A robot's panning camera head stands on a lifting mast. This piece joins the two and brings the head its cable. Datum: the mast's axis, with z = 0 at the tube's top edge.

1. The tube is 30 mm square outside, with a 2 mm wall.
2. The head turns on a spindle with a 42 mm flange and a 12.5 mm bore, from which thin leads come down on the axis.
3. The supply is a coiled cable beside the mast. Its M12 panel socket points down at (−6, 64); the socket's thread is 8 mm long and its leads leave at the top.
4. The head weighs about 2 kg, and the camera sits 88 mm off the axis. The mast also folds to 80 degrees from upright.
5. Rain and hosing; no lead may lie open.
6. Forty yearly.
7. A star knob with an M5 stud, 10 mm long, screws into the cap's side at (0, −23), z = 10. It clamps nothing: the head is held by its spindle's screws.

Tube, spindle and socket all meet here, so one milled block of 6061 saves a bracket and its joints. Below, a 25.8 mm square spigot reaches 20 mm into the tube, with 0.1 mm of play on each side. M3 screws through the tube hold it there, also when the mast is folded.

Above it is a 20 mm plate: a round of 46 mm under the spindle's flange, drawn out to a 26 mm boss for the socket. R20 hollows join the two and take away metal that does nothing.

The leads need a way from the socket to the axis. A 14 mm slot is milled into the top, 12 mm deep, and potted once they are laid. The 8 mm left under it is just the length of the socket's thread. The four M3 threads for the spindle stand clear of the slot. So does the knob's M5 thread, which ends 2.8 mm short of it. The cap is tumbled and anodised.

CAD program (OpenSCAD, mm):

```openscad
// Mast cap.

$fn = 96;
eps = 0.01;

PITCH_M3 = 0.5;
PITCH_M5 = 0.8;

SOCKET_HOLE = 12;
STAR_STUD = 10;
INNER_TUBE = 30;
INNER_WALL = 2;
SPIGOT = INNER_TUBE - 2 * INNER_WALL - 0.2;
SPIGOT_L = 20;
SPIGOT_SCREW_Z = -11;

MAST_CAP_T = 20;
COIL_PLUG = [-6, 64];
MAST_CAP_R = 23;
LEAD_SLOT = 14;
LEAD_SLOT_Z = 8;

PAN_SPINDLE_CIRCLE = 33;
PAN_SPINDLE_SCREW = 12;
PAN_SPINDLE_GRIP = 5;

function polar(r, angle, about = [0, 0]) = about + r * [cos(angle), sin(angle)];

// The direction square to the straight run between two circles [x, y, r]
function normal(a, b) =
    atan2(b[1] - a[1], b[0] - a[0])
    - acos((a[2] - b[2]) / norm([b[0] - a[0], b[1] - a[1]]));

function turn(angle) = (angle + 720) % 360;

function arc(c, a0, a1) =
    let (
        sweep_angle = c[2] > 0 ? turn(a1 - a0) : -turn(a0 - a1),
        steps = max(2, ceil(abs(sweep_angle) * $fn / 360))
    )
    [for (k = [0 : steps]) polar(c[2], a0 + sweep_angle * k / steps, [c[0], c[1]])];

// The outline that runs round these circles [x, y, r], taken anticlockwise; a negative r is a hollow turn.
module wrap(circles) {
    n = len(circles);
    polygon([
        for (i = [0 : n - 1])
            let (
                before = circles[(i + n - 1) % n],
                c = circles[i],
                after = circles[(i + 1) % n]
            )
            each arc(c, normal(before, c), normal(c, after))
    ]);
}

module centred(w, h, r) {
    offset(r = r) offset(delta = -r) square([w, h], center = true);
}

module slot(a, b, width) {
    hull()
        for (p = [a, b])
            translate(p) circle(d = width);
}

// A tapped hole, down from its mouth at the origin
module tap(d, depth) {
    translate([0, 0, -depth]) cylinder(d = d, h = depth + eps);
}

difference() {
    union() {
        linear_extrude(MAST_CAP_T)
            wrap([[0, 0, MAST_CAP_R], [26.5, 41, -20], [COIL_PLUG[0], COIL_PLUG[1], 13], [-34, 36, -20]]);
        translate([0, 0, -SPIGOT_L])
            linear_extrude(SPIGOT_L + eps) centred(SPIGOT, SPIGOT, 2.5);
    }

    // the slip ring's leads are potted in here
    translate([0, 0, LEAD_SLOT_Z])
        linear_extrude(MAST_CAP_T - LEAD_SLOT_Z + eps) slot([0, 0], COIL_PLUG, LEAD_SLOT);
    translate([COIL_PLUG[0], COIL_PLUG[1], -eps])
        cylinder(d = SOCKET_HOLE, h = MAST_CAP_T + 2 * eps);

    // pan spindle screws; the holes run four pitches past the screws' tips
    for (k = [0 : 3])
        rotate([0, 0, 45 + 90 * k])
            translate([PAN_SPINDLE_CIRCLE / 2, 0, MAST_CAP_T])
                tap(3, PAN_SPINDLE_SCREW - PAN_SPINDLE_GRIP + 4 * PITCH_M3);

    // mast cap screws, tapped right across the spigot
    translate([0, 0, SPIGOT_SCREW_Z])
        rotate([0, 90, 0])
            cylinder(d = 3, h = SPIGOT + 2 * eps, center = true);

    // mast knob: the head is screwed on, and not clamped by this knob
    translate([0, -MAST_CAP_R, MAST_CAP_T / 2])
        rotate([90, 0, 0])
            tap(5, STAR_STUD + 4 * PITCH_M5);
}
```
